We need 100 a year of a 30° wedge for the upper layer of an icosahedral puzzle with 50 mm edges, whose top face is square to the layer's axis; seen from above, the wedge lies 15° to 45° clockwise from a corner of that face. With heights from the solid's centre, it slides on a band at 5.9 mm, round a post of 8 mm radius, under a cap of 17 mm radius whose underside is at 15 mm and whose 3 mm wide rim hangs down to 12 mm; the cap's side ends at 17.5 mm, and a cone goes on to a flat of 8.5 mm radius at 24 mm. It has 0.2 mm to each neighbouring wedge, must stay on under a 90 N outward pull, and must stop over a 4 × 2 mm magnet that lies in the band at 30 mm radius, south pole up.

To stay on, the wedge needs a foot that passes under the hanging rim and a toe that rises behind it. The foot is 5.6 mm thick and the toe stands 3 mm higher, so the rim overlaps it by 2.7 mm. Play to the post and cap is 0.3 mm, and the sole clears the band by 0.2 mm.

At the toe the foot is 6.9 mm wide. The rim pushes about 4.5 mm above its middle, so 90 N gives 400 N mm / 36 mm³ plus 2 MPa of tension, about 13 MPa. Tipping adds more, so the pull is to be tested.

It is filament-printed in black PLA with the sole on the bed, so the pull runs along the layers of the foot. The hollow over the cap rises at 45°, steeper than the cap's own cone, and needs no support. It leaves 2.7 mm under the top face at the axis.

One magnet, north outward, sits in the sole at 30 mm radius, midway between the sides. The outer rims are rounded at 0.4 mm.

The part in CadQuery (millimetres):

```python
"""Edge upper left A."""

from math import atan, cos, degrees, radians, sin, sqrt
import cadquery as cq

EDGE = 50
BAND = 12  # between the two layer cuts
SLICE_HEADING = -45  # sets how the solid is turned about the layers' axis, Z
CUTS = (-90, -60, 0, 30, 90)  # between the wedges, in degrees from +X; repeated at the back
GAP = 0.2  # between the flat faces that slide
ROUND = 0.4  # on every rim
FAR = 2 * EDGE  # well outside the solid
POST_R, CAP_R, LIP_W = 8, 17, 3
LIP_Z, CAP_Z, TOP_Z = 12, 15, 17.5
TRACK_PLAY = 0.3
MAGNET_R = 30
SEAT_D = 4.4
SEAT_H = 2.3
PHI = (1 + sqrt(5)) / 2
INRADIUS = EDGE * PHI**2 / sqrt(12)
DECK = (BAND - GAP) / 2  # the face on which the wedges slide


def icosahedron(less):
    size = EDGE / 2 * (1 - less / INRADIUS)
    corners = [cq.Vector(*p) for a in (-size, size) for b in (-size * PHI, size * PHI)
               for p in ((a, 0, b), (0, b, a), (b, a, 0))]
    # three corners make a face when each is one edge length from the others
    triangles = [(p, q, r) for i, p in enumerate(corners) for j, q in enumerate(corners[:i]) for r in corners[:j]
                 if max((p - q).Length, (q - r).Length, (r - p).Length) < 2.1 * size]
    faces = [cq.Face.makeFromWires(cq.Wire.makePolygon(t, close=True)) for t in triangles]
    solid = cq.Solid.makeSolid(cq.Shell.makeShell(faces))
    return (
        cq.Workplane(obj=solid)
        .rotate((0, 0, 0), (1, 0, 0), degrees(atan(PHI**-2)))  # the solid on one face
        .rotate((0, 0, 0), (0, 0, 1), -(SLICE_HEADING + 180))
    )


def blank(start, end, less=0):
    """What lies of the solid between a piece's cuts, with every face set back by less."""
    back = GAP / 2 + less
    rim = [(FAR * cos(radians(a)), FAR * sin(radians(a))) for a in (start, (start + end) / 2, end)]
    return (
        cq.Workplane("XY", origin=(0, 0, BAND / 2 + back))
        .polyline([(0, 0), *rim])
        .close()
        .offset2D(-back, "intersection")
        .extrude(FAR)
        .intersect(icosahedron(less))
        .solids()
    )


def spool_room(play, rise):
    """Room in the wedges for the post, conical cap and hooked lip."""
    post, cap, hook = POST_R + play, CAP_R + play, CAP_R - LIP_W - play
    return (
        cq.Workplane("XZ")
        .polyline([(0, 0), (post, 0), (post, CAP_Z - play), (hook, CAP_Z - play), (hook, LIP_Z - play),
                   (cap, LIP_Z - play), (cap, TOP_Z + play), (0, TOP_Z + play + rise)])
        .close()
        .revolve(360, (0, 0, 0), (0, 1, 0))
    )


start, end = CUTS[:2]
middle = radians((start + end) / 2)

core = blank(start, end, ROUND)
wedge = core.shell(ROUND, kind="arc").union(core)

# leaves the foot and its toe, under a 45 degree roof
wedge = wedge.cut(spool_room(TRACK_PLAY, rise=CAP_R + TRACK_PLAY))

magnet_seat = (
    cq.Workplane("XY", origin=(MAGNET_R * cos(middle), MAGNET_R * sin(middle), DECK + GAP))
    .circle(SEAT_D / 2)
    .extrude(SEAT_H)
)

result = wedge.cut(magnet_seat)
```
